Under the slats of a laser cutter the bed is split into fume zones. A divider stands at the end of each, and also joins two frame tubes that a fume duct keeps apart.

- The tubes lie in line across the bed, 150 mm wide, tops level. Their inner ends are 250 mm apart, with the duct's top flush between them.
- Measured from the bed's middle, drive seats begin 700 mm out on either side at one of the positions.
- A gabled roof over the duct ends against the divider. Its ridge is 120 mm over the tubes.
- Pallet frames pass 150 mm over the tubes.
- A full pallet puts a sagging moment of 410 N m on the joint between the tubes.
- Hot slag and sparks fall on it.
- Yearly need: 800.

One flat plate can both divide the zones and bridge the duct, if it stands on edge. It is laser-cut from 4 mm S235, welded along the tube tops and the duct, and painted with the bed.

Its height is 120 mm, level with the roof's ridge, so the gable's end is closed. That leaves 30 mm under the passing pallet. The length of 1390 mm stops 5 mm short of the drive seats, so one plate suits every position.

Taken alone, the plate has a section of 4 x 120²/6 = 9600 mm³. The 410 N m then gives 43 MPa, well under the yield of 235. The same metal laid flat over the gap would have almost no depth against that moment.

CAD program (build123d, mm):

```python
"""Zone wall."""

from build123d import *

BED_UNDER = 150
CROSS_H = 200
CROSS_TOP = BED_UNDER + CROSS_H
ROOF_Z = 470
ZONE_WALL_X = 695
ZONE_WALL_T = 4


def both(half):
    return (-half, half)


def mid(span):
    return (span[0] + span[1]) / 2


def size(span):
    return abs(span[1] - span[0])


def block(x, y, z, mode=Mode.ADD):
    with Locations((mid(x), mid(y), mid(z))):
        Box(size(x), size(y), size(z), mode=mode)


with BuildPart() as p:
    # parts two zones, and ties the half tubes together over the duct
    block(both(ZONE_WALL_X), both(ZONE_WALL_T / 2), (0, ROOF_Z - CROSS_TOP))

result = p.part
```
